- One of two carrying handles on top of a drone. Two people lift the craft, one at each side.
- The craft weighs 48 kg when carried, so each handle takes 235 N, and twice that when jerked.
- It stands on a flat aluminium deck, 2.5 mm thick. Two M5 screws come up from below, 180 mm apart. Datum: the line between them.
- A screw may have to be tightened when nobody can reach its nut with a spanner.
- The canopy's fixing ears and the head of a deck screw come to 16 mm from the line on the inboard side. Outboard 33 mm are free, up to a stop button beside one of the handles.
- The moulded rim of the battery bay stands 10.2 mm behind the rear screw.
- Used with gloves, in sun, rain and chemicals.
- 6,000 a year.

Gloved hands, weather and 6,000 a year point to a moulding. I take glass-filled nylon, shaped as an arch 200 mm long and 80 mm high, with 62 mm free under the grip.

A solid grip of 18 x 26 mm would sink and cool slowly, so the arch is a channel with 3 mm walls and five thin ribs. It opens toward the canopy; the closed side, with 5 mm rounded edges, faces the hand. It reaches about 10 mm inboard of the screw line, which keeps it clear of the ears. It also ends 10 mm behind the rear screw, only 0.2 mm short of the battery bay's rim, so it must be pushed forward in its 5.5 mm holes before the screws are tightened.

As a beam on its two screws, the grip sees 470 N x 180 mm / 4 = 21 N m. On a section of about 900 mm³, with its draft and rounded edges, that is 23 MPa, low for this nylon.

In each foot two cheeks form an 8.7 mm slot. An M5 nut slides in from the open side and can't turn, so only the screw below needs a tool. The mould's 1° draft would tilt the feet, so the handle stands 1° over to seat them flat, and the screw holes are drilled to match.

The part in build123d (millimetres):

```python
"""Handle. An arched channel with ribs, open toward the canopy. The open side is y = 0, and the line between the screws lies at y = -10; the deck leans 1 degree from the plane z = 0."""

from collections import namedtuple
from build123d import *

DRAFT = 1
CLEAR = {3: 3.4, 4: 4.5, 5: 5.5, 6: 6.6, 10: 10.5, 12: 12.5}
BOTH = (-1, 1)
BEAM_LINE = 10
BAY_FRONT = 100
HANDLE_L = 200
HANDLE_TOP_L = 84
HANDLE_H = 80
HANDLE_W = 26
HANDLE_T = 18
HANDLE_FOOT = 10
HANDLE_WALL, HANDLE_SCREW, HANDLE_LINE, NUT_SLOT = 3, BAY_FRONT - BEAM_LINE, 10, (8.7, 3)  # a slot in each foot holds its M5 nut
CUT = Mode.SUBTRACT
UP = (0, 0, 1)
Drilled = namedtuple("Drilled", "at along d depth tap thread ream", defaults=(0, 0, 0))


def at(x, y, z, up=UP, across=None):
    return Location(Plane(origin=(x, y, z), x_dir=across, z_dir=up))


def point(place, *xyz):
    return [round(v, 4) for v in (place * Pos(*xyz)).position]


def way(place, *xyz):
    return [round(v, 6) for v in (place * Pos(*xyz)).position - place.position]


def upright(face):
    return face if face.normal_at().Z > 0 else -face


def outline(corners, plane=Plane.XY):
    """A polygon; a corner with a third number is rounded to that radius."""
    if sum(a[0] * b[1] - a[1] * b[0] for a, b in zip(corners, [*corners[1:], corners[0]])) < 0:
        corners = corners[::-1]
    with BuildSketch() as sketch:
        Polygon(*[c[:2] for c in corners], align=None)
        for x, y, radius in (c for c in corners if len(c) == 3):
            fillet(sketch.vertices().sort_by_distance((x, y, 0))[0], radius)
    return plane * upright(sketch.face())


def oblong(u0, u1, v0, v1, radius=0, plane=Plane.XY):
    return outline([(*c, radius) if radius else c for c in ((u0, v0), (u1, v0), (u1, v1), (u0, v1))], plane)


def drafted(face, height, draft=DRAFT, mode=Mode.ADD):
    return extrude(face if height > 0 else -face, abs(height), taper=draft, mode=mode)


def turned(profile, mode=Mode.ADD):
    """A profile of (radius, z), revolved about Z."""
    return revolve(outline(profile, Plane.XZ), Axis.Z, mode=mode)


def drill(holes):
    bits = []
    for h in holes:
        r = (h.ream or h.d) / 2
        mouth = [(h.tap / 2, -1), (h.tap / 2, h.thread), (r, h.thread)] if h.tap else [(r, -1)]
        bits.append(at(*h.at, h.along) * turned([(0, -1), *mouth, (r, h.depth), (0, h.depth + 0.6 * r)], Mode.PRIVATE))
    add(bits, mode=CUT)


def handle_side(inset, foot=0):
    end, top, knee = HANDLE_L / 2 - inset - foot, HANDLE_H - inset, 44 - inset / 2 + foot / 2
    low = -1 if inset else 0
    half = [(end, low), (end - 3, knee, 22 - inset), (HANDLE_TOP_L / 2 - inset / 4, top, 40 - inset)]
    return outline([*half, *((-c[0], *c[1:]) for c in reversed(half))])


def handle_arch(inset=0):
    with BuildSketch() as arch:
        add(handle_side(0))
        add(handle_side(HANDLE_T, HANDLE_FOOT), mode=CUT)
        if inset:
            offset(amount=-inset)
    return Plane.XZ * upright(arch.face())


HANDLE_SEAT = Rot(DRAFT, 0, 0)  # stands its drafted feet flat on the deck
HANDLE_HOLES = [Drilled(point(HANDLE_SEAT.inverse(), x * HANDLE_SCREW, -HANDLE_LINE, 0), way(HANDLE_SEAT.inverse(), *UP), CLEAR[5], 5) for x in BOTH]
machined = True

with BuildPart() as handle:
    drafted(handle_arch(), HANDLE_W)
    fillet(handle.edges().group_by(Axis.Y)[0], 5)
    with BuildPart(mode=CUT) as room:
        drafted(handle_arch(HANDLE_WALL), HANDLE_W - HANDLE_WALL)
        fillet(room.edges().group_by(Axis.Y)[0], 5 - HANDLE_WALL)
        for k in range(-2, 3):
            drafted(oblong(28 * k - 0.7, 28 * k + 0.7, 30, HANDLE_H, 0, Plane.XZ), HANDLE_W, -DRAFT, CUT)
        for side in BOTH:
            for cheek in ((-NUT_SLOT[0] / 2 - 1.6, -NUT_SLOT[0] / 2), (NUT_SLOT[0] / 2, NUT_SLOT[0])):
                drafted(oblong(*(side * (HANDLE_SCREW + x) for x in cheek), 0, HANDLE_WALL + NUT_SLOT[1], 0, Plane.XZ), HANDLE_W, -DRAFT, CUT)
    if machined:
        drill(HANDLE_HOLES)

result = handle.part
```
